One cross member of a survey drone holds both front legs and the rear end of the battery tray. It sits inside a two-piece plastic hull, with no fastener showing outside. 100 are needed a year.

- Datum: x aft from the nose, y right, z up from the ground.
- Legs: root at (341, ±72, 145), foot at (288, ±167, 3). Each ends in an oval tang of 40 x 20 mm that reaches 20 mm past the root along the leg. An M5 screw enters it from above, 12.5 mm off its axis.
- Landing load: 165 N upward at each foot.
- Tray: underside z 188, M3 screws at x 345, y ±50; 57 N down.
- Packs: rear faces x 367.5, outer sides y ±76.5, undersides z 194; 115 N rearward at worst.
- Behind it a bulkhead's front face lies at x 378.5.
- Hull inside: about 211 mm wide, belly at z 121.

Each foot stands 95 mm outside its root, so landing bends the member with 165 x 0.095 = 15.7 N m from both sides. The sockets must therefore be tied across the hull.

A 2.4 mm web at x 345 does this, with a flange 12 mm wide and 3 mm thick along its top. At the middle of its oval window the upper and lower parts lie about 52 mm apart, so each carries about 300 N. Over the upper part's 48 mm² that is about 6 MPa, low for PA12.

The leg sockets have 2.9 mm walls and a 4 mm floor with a 5.5 mm screw hole. Their play of 0.1 mm a side is less than sintering's usual ±0.3 mm, so a tight socket must be filed until its tang slides in. Doublers 2 mm thick, bonded to the skin, spread the load over the hull's lower flanks.

The same print includes the tray's insert posts and two pack stops, 1 mm behind the packs. Sintering suits the slanted sockets, which a mould could release only with slides.

The part in build123d (millimetres):

```python
"""Rear cradle. It also ties the legs' sockets together."""

import math
from bisect import bisect
from functools import cache
from build123d import *

HULL_WALL = 1.2
RIB = 1.2
END_RIB = 2
BOND = 0.1
GLUE = 0.15
DRAFT = math.tan(math.radians(1.5))  # of the hull's halves, which part on the centre plane
THICK_PLATE = 3
HULL = ((0, 9, 213, 231, 2), (15, 22, 202, 251, 2), (50, 45, 182, 281, 2.1), (110, 69, 156, 310, 2.2), (200, 92, 132, 338, 2.4), (320, 106, 120, 355, 2.5), (450, 108, 119, 357, 2.55),
        (600, 100, 125, 346, 2.65), (750, 85, 138, 321, 2.7), (900, 66, 158, 296, 2.7), (1000, 55, 170, 292, 2.7), (1100, 48, 181, 302, 2.7), (1200, 44, 190, 311, 2.8), (1280, 40, 198, 306, 2.6), (1355, 35, 205, 275, 2))
BULKHEADS = (380, 758, 1060)
DOUBLER = 2
TRAY_Z = 188
TRAY_FRAMES = (196, 345)
TRAY_SCREW_Y = 50
PACK_STOP = (66, 196, 222, 2.4)
BATTERY = (195, 76, 65)
BATTERY_X = 270
LEG_ROOT = (341, 72, 145)
LEG_FOOT = (288, 167, 3)
LEG_TANG = (40, 20, -14, 20)
LEG_SCREW_X = 12.5
LEG_SOCKET, LEG_FRAME = (3, 4), (2.4, 12, 3)  # wall and floor; the cross frame's web, and its flange's width and thickness
X, Y, Z = Vector(1, 0, 0), Vector(0, 1, 0), Vector(0, 0, 1)
CUT, SIDES = Mode.SUBTRACT, (-1, 1)


def slab(x0, x1, y0, y1, z0, z1):
    return Solid.make_box(abs(x1 - x0), abs(y1 - y0), abs(z1 - z0), Plane((min(x0, x1), min(y0, y1), min(z0, z1))))


def rod(at, way, d, start, end):
    """A cylinder on the line through at, from start to end along way."""
    way = Vector(way).normalized()
    return Solid.make_cylinder(d / 2, abs(end - start), Plane(Vector(at) + way * min(start, end), z_dir=way))


def oval(plane, length, width, start, end):
    return Solid.extrude(Face(Wire([Edge.make_ellipse(length / 2, width / 2, plane.offset(start))])), plane.z_dir * (end - start))


def way_of(place, axis=Z):
    return (place * Pos(axis)).position - place.position


def on_side(side, place):
    """A place on the right side, or its mirror image on the left."""
    flip = lambda v: Vector(v.X, side * v.Y, v.Z)
    return Location(Plane(flip(place.position), flip(way_of(place, X)), flip(way_of(place))))


def row_at(rows, x):
    """The sizes at x, on curves that pass through the rows and never overshoot them."""
    run = lambda v: math.sqrt(v - rows[0][0] + 3)
    steps = [run(b[0]) - run(a[0]) for a, b in zip(rows, rows[1:])]
    rates = [[(v - u) / h for u, v in zip(a[1:], b[1:])] for a, b, h in zip(rows, rows[1:], steps)]
    slopes = [rates[0], *([2 * p * q / (p + q) if p * q > 0 else 0 for p, q in zip(a, b)] for a, b in zip(rates, rates[1:])), rates[-1]]
    k = min(max(bisect([r[0] for r in rows], x) - 1, 0), len(steps) - 1)
    h, t = steps[k], (run(x) - run(rows[k][0])) / steps[k]
    return [(1 + 2 * t) * (1 - t) ** 2 * a + t * (1 - t) ** 2 * h * p + t * t * (3 - 2 * t) * b + t * t * (t - 1) * h * q for a, b, p, q in zip(rows[k][1:], rows[k + 1][1:], slopes[k], slopes[k + 1])]


def sizes_at(rows, x, inset=0):
    """Half width, underside, top, fullness and widest line of the section at x, inset from its outside."""
    here, ahead = row_at(rows, x), row_at(rows, x + 1)
    half, low, high = (here[i] + way * inset * math.hypot(1, ahead[i] - here[i]) for i, way in enumerate((-1, 1, -1)))
    squarer = inset / (half + (high - low) / 2) * 2 * (1 - 2 ** (1 / here[3] - 0.5)) / math.log(2) * (rows is HULL)  # keeps a formed wall even round the corners
    return half, low, high, 1 / (1 / here[3] - squarer), here[4] if len(here) > 4 else (low + high) / 2


def girth(rows, x, inset=0, count=24):
    """Points round the section at x, from the right side over the top and back to the first."""
    (half, low, high, n, mid), points = sizes_at(rows, x, inset), []
    for k in range(count + 1):
        c, s = math.cos(2 * math.pi * k / count), math.sin(2 * math.pi * k / count)
        r = (abs(c) ** n + abs(s) ** n) ** (-1 / n)
        lean = DRAFT * half * r * abs(c) * (rows is HULL)
        points.append(Vector(x, half * r * c, mid + ((high - mid if s > 0 else mid - low) - lean) * r * s))
    return points


def section(rows, x, inset=0):
    points = girth(rows, x, inset)
    return Wire([Edge.make_spline(p, [Z * (p[1].Z - p[0].Z), Z * (p[-1].Z - p[-2].Z)], parameters=list(range(13)), scale=False) for p in (points[:13], points[12:])])


def stations(rows, x0, x1):
    """The sections crowd toward the nose."""
    a, b = (math.sqrt(x - rows[0][0] + 3) for x in (x0, x1))
    count = max(round((b - a) * (1.5 if rows is HULL and x1 > 200 else 2.5)), round((x1 - x0) / 18) * (x0 > 1000), 7)
    return [(a + (b - a) * k / count) ** 2 - 3 + rows[0][0] for k in range(count + 1)]


@cache
def body(rows, x0, x1, inset=0):
    """The fuselage from x0 to x1, inset from its outside."""
    return Solid.make_loft([section(rows, x, inset) for x in stations(rows, x0, x1)])


LEG_PLACE = Location(Plane(LEG_ROOT, X - (LEG_WAY := (Vector(LEG_ROOT) - Vector(LEG_FOOT)).normalized()) * LEG_WAY.X, LEG_WAY))
LEG_TOP, LEG_SCREW_SEAT = LEG_TANG[3], LEG_TANG[3] + LEG_SOCKET[1]
lining = lambda x0, x1, more=0: body(HULL, x0, x1, HULL_WALL + GLUE + more)
leg_tang = lambda grow, top=LEG_TOP: oval(Plane.XY, LEG_TANG[0] + 2 * grow, LEG_TANG[1] + 2 * grow, LEG_TANG[2], top)
both_sides = lambda tools: [t for tool in tools for t in (tool, tool.mirror(Plane.XZ))]


def pack_stops(way):
    """Gusseted walls at the front (-1) or rear (1) corners of the batteries."""
    (y, low, high, wall), x = PACK_STOP, BATTERY_X + way * (BATTERY[0] / 2 + 1)
    gusset = Face(Wire.make_polygon([(x, y, low), (x + way * wall, y, low), (x + way * (34 if way < 0 else 9), 110, low), (x, 110, low)]))
    return both_sides([slab(x, x + way * wall, y, 110, low, high), *(Pos(0, 0, z) * Solid.extrude(gusset, Z * END_RIB) for z in (0, high - low - END_RIB))])


def fitting(x0, x1, blocks):
    """What of the blocks lies inside the hull between x0 and x1."""
    with BuildPart() as piece:
        for block in blocks:
            add(block)
        add(lining(x0, x1), mode=Mode.INTERSECT)
    return piece.part


def strap(x0, x1, half, z0, z1, thick=DOUBLER):
    """A band along the inside of the skin."""
    return slab(x0, x1, -half, half, z0, z1) - lining(x0 - 5, x1 + 5, thick)


def cradle(x, wall):
    """A cross frame under the battery tray, with the posts of its screws."""
    return [slab(x - wall / 2, x + wall / 2, -130, 130, 100, TRAY_Z) - oval(Plane((x, 0, 163), Y, X), 76, 34, -2, 2), *(rod((x, s * TRAY_SCREW_Y, TRAY_Z), Z, 8, -11, 0) for s in SIDES)]


tray_holes = lambda x: [rod((x, s * TRAY_SCREW_Y, TRAY_Z), Z, 4, -9, 1) for s in SIDES]

x, (web, flange, thick), legs, end = TRAY_FRAMES[1], LEG_FRAME, [on_side(s, LEG_PLACE) for s in SIDES], BULKHEADS[0] - THICK_PLATE / 2 - BOND
doublers = strap(308, end, 130, 100, 178) - slab(300, end + 1, -44, 44, 90, 190)
with BuildPart() as frame:
    add(fitting(300, end + 5, [*cradle(x, web), slab(x - flange / 2, x + flange / 2, -130, 130, TRAY_Z - thick, TRAY_Z), *pack_stops(1), doublers,
                               strap(end - 14, end - 0.5, 130, 174, PACK_STOP[1] + 5, RIB), *(leg * leg_tang(LEG_SOCKET[0], LEG_SCREW_SEAT) for leg in legs)]))
    add([*tray_holes(x), *(leg * tool for leg in legs for tool in (leg_tang(BOND), rod((LEG_SCREW_X, 0, LEG_TOP), Z, 5.5, -1, 10)))], mode=CUT)

result = frame.part
```
